An air filter regulator has to hang beside the rear of a frame post, where the operator can reach its knob.

- Post: 40 mm wide side face with a vertical slot in its middle. A double slot nut there offers two M5 threads, 13 mm apart, one above the other.
- Regulator: 0.4 kg with its fittings. Its 2 mm bracket has two M5 holes side by side, 40 mm apart, at the height of the slot nut's middle. Their midpoint lies 55 mm behind the slot. Screws come from the outside and enter 5 mm.
- The regulator hangs down to 160 mm below these holes. A hand may push it there with 50 N in any direction.
- Oily workshop air; five a year.

A short flat bar bridges the 55 mm from slot to regulator. It is 98 x 25 x 5 mm, in mild steel. The two clearance holes stand one above the other, as the slot nut asks, and together they stop the bar from turning when someone presses down on the knob. The 25 mm width leaves about 3 mm of metal outside each hole.

The thickness gives the regulator's M5 screws their 5 mm of thread without nuts behind. Strength is no problem: a sideways push of 50 N, 35 mm beyond the post's edge, makes 1,750 N mm, and 1,750 / (25 x 5² / 6) = 17 MPa. Outward, away from the post, the push bends the bar at its two clearance holes instead, 55 mm off, where 25 - 2 x 5.5 = 14 mm of width is left: 50 x 55 / (14 x 5² / 6) = 47 MPa. At the regulator's lower end the same push also twists the bar: 50 x 160 / (0.29 x 25 x 5²) = 44 MPa, still low for this steel.

The outline is cut by laser, and the two threads are then drilled and tapped. Blackening holds a film of oil, which keeps the steel from rusting. The outline's four corners are rounded to 1 mm.

CAD program (CadQuery, mm):

```python
"""Regulator bar, drawn lying flat. The origin is the slot nut's middle, on the post's face; x points to the rear, and z outward from the post."""

import cadquery as cq

CLEAR = {2.5: 2.9, 3: 3.4, 4: 4.5, 5: 5.5, 6: 6.6, 8: 9}
BAR_W, BAR_T, BAR_SCREWS = 25, 5, (-6.5, 6.5)
REGULATOR_BAR_ENDS = (-12, 86)
REGULATOR_Y = 55
REGULATOR_SCREWS = (-20, 20)

ends = REGULATOR_BAR_ENDS
size = 5
threads = [(REGULATOR_Y + y, 0) for y in REGULATOR_SCREWS]

bar = (
    cq.Workplane("XY", origin=(ends[0], 0, 0))
    .box(ends[1] - ends[0], BAR_W, BAR_T, centered=(False, True, False))
    .edges("|Z")
    .fillet(1)
    .faces(">Z")
    .workplane(origin=(0, 0, 0))
    .pushPoints([(0, y) for y in BAR_SCREWS])
    .hole(CLEAR[5])
    .faces(">Z")
    .workplane(origin=(0, 0, 0))
    .pushPoints(threads)
    .hole(size)
)

result = bar
```
